Each solder feeder has two of these, so 400 a year: one leads the wire in, the other out. Wire is 0.6 to 1.2 mm, soft, and must not buckle or snag.

The guide mounts in a 6.3 mm hole in a 1.5 mm frame wall; datum is that wall's outer face, on the wire's line. Inside, 32 mm from the datum, the wire passes between a 12 mm roller and a 13 mm idler, with axes 6.4 and 6.9 mm to either side. The idler sits on a sprung lever: when the wire has run out, its axis comes 0.4 mm nearer the roller and 0.4 mm nearer the inlet guide. Get as close to them as you safely can.

From outside comes a PTFE tube, 3 × 1.5 mm, carrying a brass ferrule 5 mm across and 8 long, which can be crimped on wherever you like. The tube must be held against pull without being squeezed, and released by hand.

Soft wire buckles where it runs free, so the nose reaches 26 mm in and ends 6 mm from the rollers' centres. At 4.6 mm diameter it still clears both by over 1 mm as placed above, and the idler by over 0.6 mm when the wire has run out.

Free-cutting brass turns cleanly and is kind to the wire. Outside the wall is a head, 11.5 across and 8 long; just inside it a short M6 thread takes a thin nut.

The tube goes 24 mm deep into a 3.1 mm socket, so only the last 10 mm are a bare 1.5 mm bore. The ferrule sits 6.5 mm deep in a 5.1 mm seat in the head, crimped 17.5 mm from the tube's end. An M3 thread across the head takes a thumb screw that bears on the ferrule, not on the tube.

Funnels of 60° at head, seat and nose lead tube and wire in, from either direction.

The part in FreeCAD (millimetres):

```python
"""Wire guide. Inlet and outlet of the feeder; the socket takes 3 mm PTFE tube, and the head its ferrule under a thumb screw."""

import math
import FreeCAD as App
import Part
from FreeCAD import Vector

X, Z = Vector(1, 0, 0), Vector(0, 0, 1)
WIRE_BORE = 1.5
GUIDE_HEAD, GUIDE_THREAD, GUIDE_NOSE, GUIDE_L, GUIDE_SOCKET = (11.5, 8), 6, 4.6, 26, (3.1, 24)
GUIDE_MOUTHS, GUIDE_FUNNEL = (6, 3.6, 4), 60  # funnels in head, nose and socket, and their angle
FERRULE_SEAT = (5.1, 6.5)
FERRULE_Z = FERRULE_SEAT[1] - GUIDE_HEAD[1]  # the seat's floor


def turned(profile, z0=0):
    """Revolves a closed profile of (diameter, length along the axis) points."""
    points = [Vector(d / 2, 0, z0 + z) for d, z in profile]
    section = Part.Face(Part.makePolygon(points + points[:1]))
    return section.revolve(Vector(0, 0, 0), Z, 360)


def drill_point(d):
    return d / 2 / math.tan(math.radians(70))


def drilled(d, z0, depth):
    """A blind hole that ends in the drill's point."""
    return turned([(0, 0), (d, 0), (d, depth), (0, depth + drill_point(d))], z0)


def funnel(mouth, start, axis):
    """Leads the tube, its ferrule or the solder wire into a bore."""
    return Part.makeCone(mouth / 2, 0, mouth / 2 / math.tan(math.radians(GUIDE_FUNNEL / 2)), start, axis)


GUIDE_PROFILE = [(GUIDE_HEAD[0], -GUIDE_HEAD[1]), (GUIDE_HEAD[0], 0), (GUIDE_NOSE, 0), (GUIDE_NOSE, 1.3), (6, 1.3), (6, GUIDE_THREAD - 0.7), (GUIDE_NOSE, GUIDE_THREAD),
                 (GUIDE_NOSE, GUIDE_L - 0.2), (GUIDE_NOSE - 0.4, GUIDE_L)]

guide = turned([(0, -GUIDE_HEAD[1]), *GUIDE_PROFILE, (0, GUIDE_L)])
guide = guide.cut(Part.makeCylinder(WIRE_BORE / 2, GUIDE_HEAD[1] + GUIDE_L + 2, Vector(0, 0, -GUIDE_HEAD[1] - 1)))
guide = guide.cut(drilled(GUIDE_SOCKET[0], -GUIDE_HEAD[1], GUIDE_SOCKET[1]))
guide = guide.cut(drilled(FERRULE_SEAT[0], -GUIDE_HEAD[1], FERRULE_SEAT[1]))
guide = guide.cut(funnel(GUIDE_MOUTHS[0], Vector(0, 0, -GUIDE_HEAD[1]), Z))
guide = guide.cut(funnel(GUIDE_MOUTHS[1], Vector(0, 0, GUIDE_L), -Z))
guide = guide.cut(funnel(GUIDE_MOUTHS[2], Vector(0, 0, FERRULE_Z), Z))
guide = guide.cut(Part.makeCylinder(3 / 2, 2 * GUIDE_HEAD[0], Vector(-GUIDE_HEAD[0], 0, -GUIDE_HEAD[1] / 2), X))

result = guide
Part.show(result)
```
